A crash sensor on a welding robot's tool face lets the torch give way at 12 N m, and this part joins the two. Heights are from the tool face, and sideways distances from its axis. The sensor's sprung head is a disc 63 across between 19 and 27, with four M5 threads on a 52 circle, one of them toward the torch, and a nose 38 across that rises to 52. The part may touch nothing below 19. The torch stands parallel, 118 to the side. Its body is 58 across, from 8 up to a shoulder at 72, where a half-round key of 6 mm, facing the sensor, reaches 14 down. After a torch is changed, its tip must come back to the same place. Heat and spatter are close by. The robot builder takes 25 a year.

The sensor caps the load at 12 N m, which stresses even the ring round its nose to less than 10 MPa. Repeatable seats matter more than strength, so I mill it from a 6061 block.

Underneath, a recess of 63, 8 deep, drops over the sensor's disc with 0.04 mm of play. A bore of 39 clears the nose, and four M5, sunk 6 mm into the 16 mm of metal over the disc, hold the bracket down. From there an arm 36 wide cranks up by 23 mm at its underside to the torch's collar, which lies between 42 and 72. The torch's shoulder rests on the collar's top, and a 6 mm hole reamed half into the bore takes the key. Height and angle are thus set without measuring.

The collar has a wall of 10 and a 2 mm slit on the side away from the sensor, where one M5 screw, 47 mm from the torch's axis, closes it. The slit is cut last, so that the bore stays round while it is machined. Tumbling takes off the sharp edges.

The model, in FreeCAD:

```python
"""Torch bracket."""

import math
import FreeCAD as App
import Part
from FreeCAD import Vector

FIT = 0.04
LEAD = 0.8  # lead-in of a bored seat
CLEAR = {3: 3.4, 4: 4.5, 5: 5.5, 6: 6.6, 8: 9, 10: 11, 12: 13.5}
SINK = {3: (6, 3.5), 4: (8, 4.5), 5: (10, 6), 6: (11, 7), 8: (15, 9), 10: (18, 11), 12: (20, 13)}  # counterbores for ISO 4762
TOOL_D = 63
TOOL_PCD = 50
SENSOR_T = 14
SENSOR_NOSE = 38
SENSOR_GAP = 5
SENSOR_PLATE = 8
BRACKET_R, BRACKET_T, BRACKET_W, BRACKET_CRANK, BRACKET_BLEND = 39, 24, 36, (46, 80), 10
TORCH_X = 118
TORCH_D = 58
TORCH_KEY, TORCH_KEY_L = 6, 14  # the torch's shoulder and a half-round key seat it in one place
CLAMP_R, CLAMP_Z, CLAMP_T, CLAMP_LUG, CLAMP_LUG_W, CLAMP_GAP = 39, 42, 30, 54, 26, 2
WAYS = {"+Z": 0, "-Y": 90, "-Z": 180}  # turns about x


def tan(degrees):
    return math.tan(math.radians(degrees))


def ring(pcd, count, z):
    """A bolt circle; it starts on the first axis."""
    angles = [2 * math.pi * k / count for k in range(count)]
    return [Vector(pcd / 2 * math.cos(a), pcd / 2 * math.sin(a), z) for a in angles]


def cutter(way, at, half):
    """A round cutter for a hole in the face that looks that way; half is its section from the rim to the axis."""
    points = [Vector(0, 0, 0)] + [Vector(r, 0, z) for r, z in half] + [Vector(0, 0, 0)]
    shape = Part.Face(Part.makePolygon(points)).revolve(Vector(0, 0, 0), Vector(0, 0, 1), 360)
    shape.Placement = App.Placement(at, App.Rotation(Vector(1, 0, 0), WAYS[way]))
    return shape


def drilled(way, at, d, depth):
    return cutter(way, at, [(d / 2, 0), (d / 2, -depth), (0, -depth)])


def sunk(way, at, size, depth):
    r, (sink_d, sink_depth) = CLEAR[size] / 2, SINK[size]
    return cutter(way, at, [(sink_d / 2, 0), (sink_d / 2, -sink_depth), (r, -sink_depth), (r, -depth), (0, -depth)])


def bored(way, at, d, depth):
    r = d / 2
    return cutter(way, at, [(r + LEAD, 0), (r, -LEAD), (r, -depth), (0, -depth)])


def reamed(way, at, d, depth):
    r, core, deep = d / 2, (d - 0.2) / 2, depth + 0.6
    return cutter(way, at, [(r, 0), (r, -depth), (core, -depth), (core, -deep), (0, -deep - core * tan(31))])


CLAMP_TOP = CLAMP_Z + CLAMP_T
CLAMP_SCREW = (TORCH_X + CLAMP_LUG - 7, CLAMP_Z + CLAMP_T / 2)
BRACKET_Z = SENSOR_T + SENSOR_GAP  # the bracket lies on the sensor's sprung head alone
BRACKET_TOP = BRACKET_Z + BRACKET_T
SENSOR_BORE = bored("+Z", Vector(0, 0, BRACKET_TOP), SENSOR_NOSE + 1, BRACKET_T)
SENSOR_SEAT = bored("-Z", Vector(0, 0, BRACKET_Z), TOOL_D + FIT, SENSOR_PLATE)
TORCH_SEAT = bored("+Z", Vector(TORCH_X, 0, CLAMP_TOP), TORCH_D, CLAMP_T)
TORCH_KEYWAY = reamed("+Z", Vector(TORCH_X - TORCH_D / 2, 0, CLAMP_TOP), TORCH_KEY, TORCH_KEY_L + 2)
BRACKET_HOLES = [sunk("+Z", p, 5, BRACKET_T) for p in ring(TOOL_PCD + 2, 4, BRACKET_TOP)]
CLAMP_HOLE = drilled("-Y", Vector(CLAMP_SCREW[0], -CLAMP_LUG_W / 2, CLAMP_SCREW[1]), CLEAR[5], CLAMP_LUG_W / 2)
CLAMP_THREAD = drilled("-Y", Vector(CLAMP_SCREW[0], CLAMP_GAP / 2, CLAMP_SCREW[1]), 5, (CLAMP_LUG_W - CLAMP_GAP) / 2)


def bracket_profile():
    """The crank, seen from the side."""
    (near, far), top = BRACKET_CRANK, BRACKET_TOP
    outline = [
        (-2 * BRACKET_R, BRACKET_Z),
        (near + 6, BRACKET_Z),
        (far + 6, CLAMP_Z),
        (2 * TORCH_X, CLAMP_Z),
        (2 * TORCH_X, CLAMP_TOP),
        (far - 4, CLAMP_TOP),
        (near - 4, top),
        (-2 * BRACKET_R, top),
    ]
    points = [Vector(x, -2 * BRACKET_R, z) for x, z in outline]
    profile = Part.Face(Part.makePolygon(points + points[:1])).extrude(Vector(0, 4 * BRACKET_R, 0))
    bends = [
        e for e in profile.Edges
        if abs(e.Vertexes[0].Y - e.Vertexes[-1].Y) > 1 and 0 < e.CenterOfMass.x < TORCH_X
    ]
    return profile.makeFillet(BRACKET_BLEND, bends)


def upright_edges(shape):
    return [e for e in shape.Edges if abs(e.Vertexes[0].Z - e.Vertexes[-1].Z) > 1]


def bracket_plan():
    """The outline from above, as high as the clamp."""
    head = Part.makeCylinder(BRACKET_R, CLAMP_TOP)
    clamp = Part.makeCylinder(BRACKET_R, CLAMP_TOP, Vector(TORCH_X, 0, 0))
    arm = Part.makeBox(TORCH_X, BRACKET_W, CLAMP_TOP, Vector(0, -BRACKET_W / 2, 0))
    lug = Part.makeBox(CLAMP_LUG, CLAMP_LUG_W, CLAMP_TOP, Vector(TORCH_X, -CLAMP_LUG_W / 2, 0))
    lug = lug.makeFillet(3, upright_edges(lug))
    plan = head.multiFuse([arm, clamp, lug]).removeSplitter()
    corners = [
        e for e in upright_edges(plan)
        if 0 < e.CenterOfMass.x < TORCH_X + CLAMP_R and abs(e.CenterOfMass.y) > 1
    ]
    return plan.makeFillet(7, corners)


bracket = bracket_plan().common(bracket_profile()).removeSplitter()
bracket = bracket.cut([SENSOR_BORE, SENSOR_SEAT, TORCH_KEYWAY, TORCH_SEAT] + BRACKET_HOLES + [CLAMP_HOLE, CLAMP_THREAD])
slit = Part.makeBox(CLAMP_LUG, CLAMP_GAP, CLAMP_TOP, Vector(TORCH_X, -CLAMP_GAP / 2, 0))
bracket = bracket.cut(slit).removeSplitter()

result = bracket
Part.show(result)
```
